When the glass vessel of a plasma cleaner is taken out for washing, a hand can reach into the space it leaves. A fixed barrier must then separate the hand from the RF coil around that space.
- Two supports stand with their inner faces 80 mm apart. Each has a round recess in that face, 91 mm across and 3 mm deep, centred on the vessel's axis.
- The vessel's barrel, up to 83.6 mm across, slides through along the axis.
- The coil's insulation begins at 90.5 mm diameter.
- A 12 mm test finger pressing with 10 N must not get through or dislodge the barrier.
- The plasma's glow must be seen through it, and the coil's field must pass.
- The glass beside it may reach about 70 °C.
- 400 instruments a year use one each.

Clear polycarbonate passes both light and the coil's field, keeps its shape beside 70 °C glass and doesn't crack if the vessel knocks it. Extruded tube already has the right form, so the part is only sawn to length.

At 90 mm outside and 2 mm wall it fits the narrow space between vessel and coil. The 86 mm bore, when centred, clears the largest vessel by 1.2 mm a side, and the outside lies 0.25 mm under the coil.

In its recesses it has 0.5 mm of play all round, which takes up the scatter of extruded tube. The length is 85 mm against 86 mm between the recess floors. Even pushed fully to one end, it still sits 2 mm deep in the other recess, so a finger can't work it out. The wall is unbroken and leaves no opening toward the coil.

The model, in CadQuery:

```python
"""Guard tube. Clear, and fixed between the supports: with the chamber out, it keeps a hand from the coil"""

import cadquery as cq

SUPPORT_X = (27.5, 122.5)
SUPPORT_T = 15
GUARD_D, GUARD_T, GUARD_SEAT, GUARD_PLAY = 90, 2, 3, 0.5  # the play, a side and an end, takes the scatter of extruded tube
COMB_L = SUPPORT_X[1] - SUPPORT_X[0] - SUPPORT_T
GUARD_L = COMB_L + 2 * (GUARD_SEAT - GUARD_PLAY)
bore = GUARD_D - 2 * GUARD_T
outside = GUARD_D
thick = GUARD_L

result = cq.Workplane("XY").circle(outside / 2).circle(bore / 2).extrude(thick)
```
